The beam under the deck of an underwater vehicle takes the whole hoisting load and carries two upright thrusters. 40 are needed a year. Datum: x forward, y to port, z up from the beam's underside; the plastic deck lies at z = 40.

- Lifting tab, 56 × 6 mm, upright at x = 5, y = 0, reaching down to z = 0; two M8 bolts along y at x = -10 and 20, z = 12. Load 2.5 kN upward.
- Four stays, on faces at x = ±85, y = ±27, z = 12, with M6 screws along x. Each pulls 790 N, down and outward at 38° from vertical.
- Two thruster brackets, on faces at y = ±50, each with M6 screws at x = -34 and 44, z = 17. Thrust is about 90 N, 100 mm outboard of the face.
- Deck: M6 threads at (±62, ±30).
- A 20 mm zinc disc on an M5 screw.
- Sea water.

Every load arrives on a different face, so I mill the beam from one block of 6061-T6 and anodise it. That keeps the hoisting load in one piece of metal instead of in the plastic deck.

The tab drops into a 63 × 6.6 mm slot through the full 40 mm height. Its M8 bolts pass clear through the starboard half and screw into the port half, so no nuts are needed. Each bolt presses on the 6 mm tab with 1,250 / (8 × 6) = 26 MPa.

The ends are forked into two arms 21 mm wide, which put metal only where stays and deck screws need it. The stay threads are 14 mm deep and end more than 5 mm short of the upright deck holes. Four bosses, 21 mm wide, reach out to y = ±50 for the thruster brackets. Between them the beam narrows to 52 mm, which saves weight and suits short tab bolts. The zinc disc screws into the underside, aft of the slot. Its M5 thread is tapped after anodising, because the oxide insulates and the zinc protects the beam only through bare metal.

CAD program (CadQuery, mm):

```python
"""Lift beam."""

import cadquery as cq

SIDES = (-1, 1)  # starboard, port
CLEAR = {2: 2.4, 2.5: 2.9, 3: 3.4, 4: 4.5, 5: 5.5, 6: 6.6, 8: 9}
ANODE_DEPTH = 9.5
DECK_Z = 530
WELL_X = 5
BEAM_L, BEAM_W, BEAM_H, BEAM_WAIST, BEAM_ANODE = 170, 100, 40, 26, (-38, 0)
BEAM_Z = DECK_Z - BEAM_H
BEAM_SCREWS = [(x, s * 30) for x in (-62, 62) for s in SIDES]
TAB_W = 56
TAB_T = 6
TAB_BOLTS = [(WELL_X + x, BEAM_Z + 12) for x in (-15, 15)]
STAY_HEAD = (27, BEAM_Z + 12)
VERTICAL_Z = 582
PYLON_SCREW = 39
PYLON_Z = -75


def mirrored(corners):
    """The port half of an outline, and the same mirrored to starboard."""
    return corners + [(x, -y, *r) for x, y, *r in reversed(corners) if y]


def prism(corners, height):
    """A prism through corners (x, y, r), each upright edge rounded to its r."""
    body = cq.Workplane("XY").polyline([(x, y) for x, y, _ in corners]).close().extrude(height)
    for radius in sorted({r for _, _, r in corners}, reverse=True):
        places = {(x, y) for x, y, r in corners if r == radius}
        body = (
            body.edges("|Z")
            .filter(lambda e: (round(e.Center().x, 3), round(e.Center().y, 3)) in places)
            .fillet(radius)
        )
    return body


def make_lift_beam():
    """Takes the lifting tab, the four stays on its forked ends and the vertical thrusters on its four bosses"""
    end, side, (aft, fore) = BEAM_L / 2, BEAM_W / 2, (WELL_X + s * PYLON_SCREW for s in SIDES)
    beam = prism(mirrored([(-50, 17, 6.5), (-end, 17, 1), (-end, 38, 2), (aft - 11, 38, 6.5), (aft - 11, side, 1), (aft + 10, side, 1), (aft + 10, BEAM_WAIST, 6.5),
                           (fore - 10, BEAM_WAIST, 6.5), (fore - 10, side, 1), (fore + 11, side, 1), (fore + 11, 38, 6.5), (end, 38, 2), (end, 17, 1), (50, 17, 6.5)]), BEAM_H)
    beam = beam.cut(cq.Workplane("XY").center(WELL_X, 0).slot2D(TAB_W + 7, TAB_T + 0.6).extrude(BEAM_H))
    beam = beam.cut(cq.Workplane("XY").pushPoints(BEAM_SCREWS).circle(CLEAR[6] / 2).extrude(BEAM_H))
    beam = beam.cut(cq.Workplane("XY").pushPoints([BEAM_ANODE]).circle(5 / 2).extrude(ANODE_DEPTH))

    stays = [(y * STAY_HEAD[0], STAY_HEAD[1] - BEAM_Z) for y in SIDES]
    feet = [(x, VERTICAL_Z + PYLON_Z - BEAM_Z) for x in (aft, fore)]
    for s in SIDES:
        beam = beam.cut(cq.Workplane("YZ", origin=(s * end, 0, 0)).pushPoints(stays).circle(6 / 2).extrude(-s * 14))
        beam = beam.cut(cq.Workplane("XZ", origin=(0, s * side, 0)).pushPoints(feet).circle(6 / 2).extrude(s * 12))

    bolts = cq.Workplane("XZ").pushPoints([(x, z - BEAM_Z) for x, z in TAB_BOLTS])
    beam = beam.cut(bolts.circle(8 / 2).extrude(-BEAM_WAIST))
    beam = beam.cut(bolts.circle(CLEAR[8] / 2).extrude(BEAM_WAIST))
    return beam


result = make_lift_beam()
```
